- The fixed plate under a sprung vehicle seat: it takes the springs' load to a central post.
- Datum: post axis and this part's top face; x forward, in mm.
- Post head: 50 mm spigot from below, ending 2 under the top face, with a steel flange beneath and M8 bolts on a 64 square.
- Four spring mounts at x = −90 and 82, y = ±162, each with two M6 screws 104 apart along x.
- Two guide housings, 40 in diameter, pass through at x = −80 and 110. Each has a flange below, with four M6 on a 54 circle. Round each, a coil spring stands on the plate's top face, on a pad 58 in diameter.
- A spanner must reach bolts above it at x = −95 and 80, y = ±85.
- Load 1,200 N, which may fall wholly on one side.
- Boxes beside it leave y = ±210.
- Outdoors, damp.
- 40 a year.

If the rider sat down on one edge and the guides gave no help, 1,200 N would act 162 mm from the centreline. The weakest line is where the spanner windows begin, 45 mm out. There the moment is 1,200 × 0.117 = 140 N·m.

Between the windows a strip 95 mm wide carries it. In 10 mm plate its section modulus is 95 × 10² / 6 = 1,583 mm³, so even without the outer strips the stress is 89 MPa. 5052-H32 bears that, and needs no paint.

The outline is 296 × 360 mm, just enough to support the spring mounts. Four windows, 80 mm square with 20 mm corners, let a spanner through to the seat's bolts.

The plate is laser-cut. Its 50.3 mm hole centres it on the spigot. The housings' M6 holes are tapped in the plate, so their screws go in from below and need no nuts under the springs.

The model, in OpenSCAD:

```openscad
// Carrier. Here x = 0 lies 40 behind the post's axis, which is at POST_X; z = 0 is the top face.

$fn = 96;

CLEAR_6 = 6.6;  // clearance holes, ISO 273
CLEAR_8 = 9;
PILOT_PLAY = 0.3;
POST_X = 40;
POST_D = 50;
BOSS_BOLTS = 64;
CARRIER_T = 10;
CARRIER_REAR = -112;
CARRIER_FRONT = 184;
CARRIER_Y = 180;
ISOLATORS = [for (x = [-50, 122], y = [-162, 162]) [x, y]];
ISOLATOR_SCREWS = 104;
SPRINGS_X = [-40, 150];
SPRING_PILOT = 40;
HOUSING_PCD = 54;
SEAT_BOLTS = [for (x = [-55, 120], y = [-85, 85]) [x, y]];
SEAT_WINDOW = [100, 80];
eps = 0.01;

function polar(r, degrees) = [r * cos(degrees), r * sin(degrees)];

BOSS_HOLES = [for (u = [-1, 1], v = [-1, 1]) [u * BOSS_BOLTS / 2, v * BOSS_BOLTS / 2]];
HOUSING_SCREWS = [for (k = [0:3]) polar(HOUSING_PCD / 2, 45 + 90 * k)];
HOUSING_HOLES = [for (x = SPRINGS_X, p = HOUSING_SCREWS) [x + p[0], p[1]]];
ISOLATOR_HOLES = [for (p = ISOLATORS, way = [-1, 1]) [p[0] + way * ISOLATOR_SCREWS / 2, p[1]]];

module rounded_rectangle(size, r) {
    offset(r = r)
        square([size[0] - 2 * r, size[1] - 2 * r], center = true);
}

// Round holes through the plate.
module holes(d, points) {
    for (p = points)
        translate([p[0], p[1], -CARRIER_T - eps])
            cylinder(d = d, h = CARRIER_T + 2 * eps);
}

module carrier() {
    difference() {
        translate([(CARRIER_REAR + CARRIER_FRONT) / 2, 0, -CARRIER_T])
            linear_extrude(CARRIER_T)
                rounded_rectangle([CARRIER_FRONT - CARRIER_REAR, 2 * CARRIER_Y], 12);

        for (p = SEAT_BOLTS)  // a spanner reaches the seat's bolts through these
            translate([p[0], p[1], -CARRIER_T - eps])
                linear_extrude(CARRIER_T + 2 * eps)
                    rounded_rectangle([SEAT_WINDOW[0] - 20, SEAT_WINDOW[1]], 20);

        holes(CLEAR_6, ISOLATOR_HOLES);
        holes(SPRING_PILOT + PILOT_PLAY, [for (x = SPRINGS_X) [x, 0]]);
        holes(6, HOUSING_HOLES);  // tapped M6
        holes(POST_D + PILOT_PLAY, [[POST_X, 0]]);
        holes(CLEAR_8, [for (p = BOSS_HOLES) [POST_X + p[0], p[1]]]);
    }
}

carrier();
```
